In a robot joint's outer-rotor motor, this piece joins the magnet ring to the shaft and carries 8.6 Nm at peak and 1,140 rpm. Heights are from the rear bearing's front face, positive toward the output. The bearing has a 17 bore and reaches back to -5; an encoder ring of 15 bore sits from -8.1 to -5.6. The steel magnet ring, 101 inside and 104 outside, starts at 5. Its 42 magnets, 6 wide and 2 thick, start at 8. The winding reaches back to 5.8, and a fixed lead guard forward to 2. The sun shaft, with 18 teeth of module 0.6 topped to 11.4, enters from 11.5 back to 2.5. Behind it a bronze guide bush, 10.24 across, is bonded into the hub from 2.5 back to -0.5, and a 4.5 shaft from the output runs through both. The gear case's fixed wall, and in front of it the carrier plate, which turns with the output, leave a 17.6 bore round the hub. The magnets pull hard while the rotor goes in, and a fixed tube end at radius 34 can take a push. 500 a year.

The motor has to speed this piece up each time the joint moves, so the disc is light 7075, turned from both ends, milled and tumbled.

The web has to fit between lead guard and winding. It lies from 3 to 4.8, 1.8 thick, with 1 of air on each side. Six 25 mm holes lighten it and leave spokes 6 wide at their narrowest.

The rim centres the magnet ring on a 100.94 seat. Fingers 1 high stand between the magnets' ends. They space the magnets during bonding and help to drive them afterwards.

The hub is 17 across in front, 0.3 clear of the 17.6 bore. Behind, the hub holds the bearing on 17.01, against a 19.5 shoulder, and the encoder ring on 14.94. The spline is broached right through, so the tool needs no relief groove.

Three M3 threads at radius 34 take jack screws, which bear on the tube's end and lower or lift the rotor under control.

The part in build123d (millimetres):

```python
"""Rotor disc. The rear bearing's front face, the brief's zero, lies at Z = 17 here; +Z points toward the output."""

import math
from build123d import *

EDGE, LEAD_IN = 0.3, 0.5
BOND = 0.06
BEARING_PRESS = 0.01
M3 = 3
MODULE, PRESSURE_ANGLE, SHIFT, BACKLASH = 0.6, 20, 0.3, 0.03
SUN_TEETH = 18
SUN_TIP_R = MODULE * (SUN_TEETH / 2 + 1 + SHIFT)
TOOTH_DEPTH = 2.25 * MODULE
Z_GEARS = 28.5
REAR_ID = 17
REAR_W = 5
Z_REAR = 12
HUB_D = 17
STATOR_OD = 96
Z_STACK = 25
POLES = 42
AIR_GAP = 0.5
MAGNET_T = 2
MAGNET_W = 6
MAGNET_R = STATOR_OD / 2 + AIR_GAP
YOKE_ID = 2 * (MAGNET_R + MAGNET_T)
YOKE_OD = 104
Z_YOKE = 22
Z_DISC, Z_DISH, DISC_EDGE, FINGER_H, MAGNET_PLAY = 20, 21.8, 1.2, 1, 0.1
DISC_HOLES, DISC_HOLE_R, DISC_HOLE_D = 6, 31, 25
JACK_HOLES, JACK_R, JACK_START = 3, 34, 180 / DISC_HOLES
HUB_SHOULDER_D, Z_HUB_END = 19.5, 8.9
SPLINE_D, SPLINE_BORE_D = 11.4, 10.3  # the sun's own teeth, topped and pressed into the broached hub: 25 MPa on their flanks at peak torque
ROTOR_MAGNET_ID = 15
ROTOR_MAGNET_T = 2.5
Z_RING_SEAT = Z_HUB_END + ROTOR_MAGNET_T


def polar(radius, angle):
    return radius * math.cos(math.radians(angle)), radius * math.sin(math.radians(angle))


def corner_points(section, k):
    """Corner k of a section (radius, level, chamfer): one point, or both ends of its chamfer."""
    r, z, *cut = section[k % len(section)]
    if not cut:
        return [(r, z)]
    neighbours = section[(k - 1) % len(section)], section[(k + 1) % len(section)]
    shares = [cut[0] / math.dist((r, z), n[:2]) for n in neighbours]
    return [(r + (n[0] - r) * f, z + (n[1] - z) * f) for n, f in zip(neighbours, shares)]


def half_section(section):
    with BuildSketch(Plane.XZ) as sketch:
        with BuildLine():
            Polyline(*[p for k in range(len(section)) for p in corner_points(section, k)], close=True)
        make_face()
    return sketch.sketch


def flank(teeth, shift, thinning, inner_r, outer_r):
    """One involute flank from inner_r to outer_r, as (radius, angle from the tooth's middle)."""
    alpha, pitch_r = math.radians(PRESSURE_ANGLE), MODULE * teeth / 2
    base_r = pitch_r * math.cos(alpha)
    thick = MODULE * (math.pi / 2 + 2 * shift * math.tan(alpha)) - thinning
    at_base, first = thick / 2 / pitch_r + math.tan(alpha) - alpha, max(base_r, inner_r)
    radii = [first + (outer_r - first) * (k / 4) ** 1.3 for k in range(5)]
    return [(r, math.degrees(at_base - math.tan(math.acos(base_r / r)) + math.acos(base_r / r))) for r in radii]


def gear_outline(teeth, shift, thinning, outer_r):
    # The sun's outline; its roots lie inside the hub's bore and cut nothing here
    inner_r, step = outer_r - TOOTH_DEPTH, 360 / teeth
    side = flank(teeth, shift, thinning, inner_r, outer_r)
    foot_r, foot = side[0]
    with BuildLine() as tooth:
        for way in (-1, 1):
            ThreePointArc(*[polar(r, way * a) for r, a in side[::2]])
            if foot_r > inner_r:
                Line(polar(inner_r, way * foot), polar(foot_r, way * foot))
        ThreePointArc(*[polar(outer_r, way * side[-1][1]) for way in (-1, 0, 1)])
        ThreePointArc(*[polar(inner_r, a) for a in (foot, step / 2, step - foot)])
    with BuildSketch() as gear:
        make_face([edge.rotate(Axis.Z, k * step) for k in range(teeth) for edge in tooth.edges()])
    return gear.sketch


Z_FINGERS = Z_STACK + FINGER_H
DISC_SECTION = [
    (SPLINE_BORE_D / 2, Z_HUB_END, EDGE), ((ROTOR_MAGNET_ID - BOND) / 2, Z_HUB_END, EDGE), ((ROTOR_MAGNET_ID - BOND) / 2, Z_RING_SEAT),
    ((REAR_ID + BEARING_PRESS) / 2, Z_RING_SEAT, LEAD_IN), ((REAR_ID + BEARING_PRESS) / 2, Z_REAR + REAR_W),
    (HUB_SHOULDER_D / 2, Z_REAR + REAR_W), (HUB_SHOULDER_D / 2, Z_DISC), (YOKE_OD / 2, Z_DISC, DISC_EDGE), (YOKE_OD / 2, Z_YOKE),
    ((YOKE_ID - BOND) / 2, Z_YOKE), ((YOKE_ID - BOND) / 2, Z_FINGERS, EDGE), (HUB_D / 2, Z_FINGERS), (HUB_D / 2, Z_GEARS, EDGE),
    (SPLINE_BORE_D / 2, Z_GEARS, LEAD_IN)]

with BuildPart() as disc:
    revolve(half_section(DISC_SECTION), Axis.Z)
    with BuildSketch(Plane.XY.offset(Z_DISH)):  # dish round the end turns
        Circle(MAGNET_R)
        Circle(HUB_D / 2, mode=Mode.SUBTRACT)
    extrude(amount=Z_FINGERS - Z_DISH, mode=Mode.SUBTRACT)
    with BuildSketch(Plane.XY.offset(Z_STACK)):  # the fingers that stay space and drive the magnets
        with PolarLocations(YOKE_ID / 2, POLES):
            Rectangle(MAGNET_W, MAGNET_W + MAGNET_PLAY)
    extrude(amount=FINGER_H, mode=Mode.SUBTRACT)
    with Locations((0, 0, Z_DISH)):
        with PolarLocations(DISC_HOLE_R, DISC_HOLES):
            Hole(DISC_HOLE_D / 2)
        with PolarLocations(JACK_R, JACK_HOLES, JACK_START):  # M3, for the jack screws that lower and lift the rotor against the magnets' pull
            Hole(M3 / 2)
    with BuildSketch(Plane.XY.offset(Z_HUB_END)):  # spline
        add(gear_outline(SUN_TEETH, SHIFT, BACKLASH, SUN_TIP_R))
        Circle(SPLINE_D / 2, mode=Mode.INTERSECT)
    extrude(amount=Z_GEARS - Z_HUB_END, mode=Mode.SUBTRACT)

result = disc.part
```
